A second board lies against the inside of each long side of a foosball table. It thickens the wall that guides the rods, and players' balls bounce off it under a thin white facing.

Datum: mid-length, at playing-surface height, x right and z up as seen from the field.
- Fits between the field (z = 0) and the cabinet's top at z = 110. The goal facings are at x = ±604.
- Side panel and two 1 mm facings make up 20 mm of the 38 mm that the bearings clamp.
- Eight bearings at z = 79, pitch 150.5 mm about x = 0, in 30 mm holes. Each has two lugs, 7.8 mm across, centred 14 mm either side of its axis along x. They reach 4.5 mm below this board's field face and must stop the bearing from turning.
- Serve tube, 42 mm, at (19, 75).
- 8 mm dowels from the side panel at (±450, 55).
- Each bearing can press sideways with 500 N.
- Annual need: 600.

The wall needs 18 mm more, so the liner is one thickness of MDF, sawn and then routed. A flat, even face suits the thin laminate that goes over it.

It is 1,206 mm long, 1 mm short of the goal facing at each end, and starts 0.3 mm above the field. That lets it go into place without forcing the goal walls or the field.

Each 30 mm bearing hole has an 8 mm notch on either side, 14 mm from its centre. A notch reaches 3 mm beyond the hole's edge, and that is what holds the lug against turning. It is 6 mm deep for a lug that reaches 4.5 mm, so the lug never bottoms.

The dowel holes go right through, so the dowels can be seen home before the facing covers them. The serve hole has 0.3 mm over its tube for glue.

CAD program (OpenSCAD, mm):

```openscad
// Side liner.

$fn = 96;

TOP = 110;
BOARD = 18;
GLUE_GAP = 0.3;
END_PLAY = 1;
FIELD_X = 604;
ROD_PITCH = 150.5;
ROD_Z = 79;
WALL_HOLE = 30;
ROD_HOLES = [for (i = [0:7]) [(i - 3.5) * ROD_PITCH, ROD_Z]];
// a notch each side of a hole keys the bearing against turning
NOTCH_D = 8;
NOTCH_AT = 14;
NOTCH_DEPTH = 6;
NOTCHES = [for (p = ROD_HOLES, s = [-1, 1]) [p[0] + s * NOTCH_AT, p[1]]];
SERVE_D = 42;
SERVE_AT = [19, 75];
SERVE_HOLE = SERVE_D + GLUE_GAP;
DOWEL_D = 8;
LINER_DOWELS = [[-450, 55], [450, 55]];
EPS = 0.01;

// An upright board, lying on its outer face.
module wall(length, low, high) {
    translate([-length / 2, low, 0])
        cube([length, high - low, BOARD]);
}

// Holes down from the top face of the board, right through by default.
module holes(points, d, depth = BOARD + EPS) {
    for (p = points)
        translate([p[0], p[1], BOARD - depth])
            cylinder(d = d, h = depth + EPS);
}

module liner() {
    difference() {
        wall(2 * (FIELD_X - END_PLAY), GLUE_GAP, TOP);
        holes(ROD_HOLES, WALL_HOLE);
        holes([SERVE_AT], SERVE_HOLE);
        holes(LINER_DOWELS, DOWEL_D);
        holes(NOTCHES, NOTCH_D, NOTCH_DEPTH);
    }
}

liner();
```
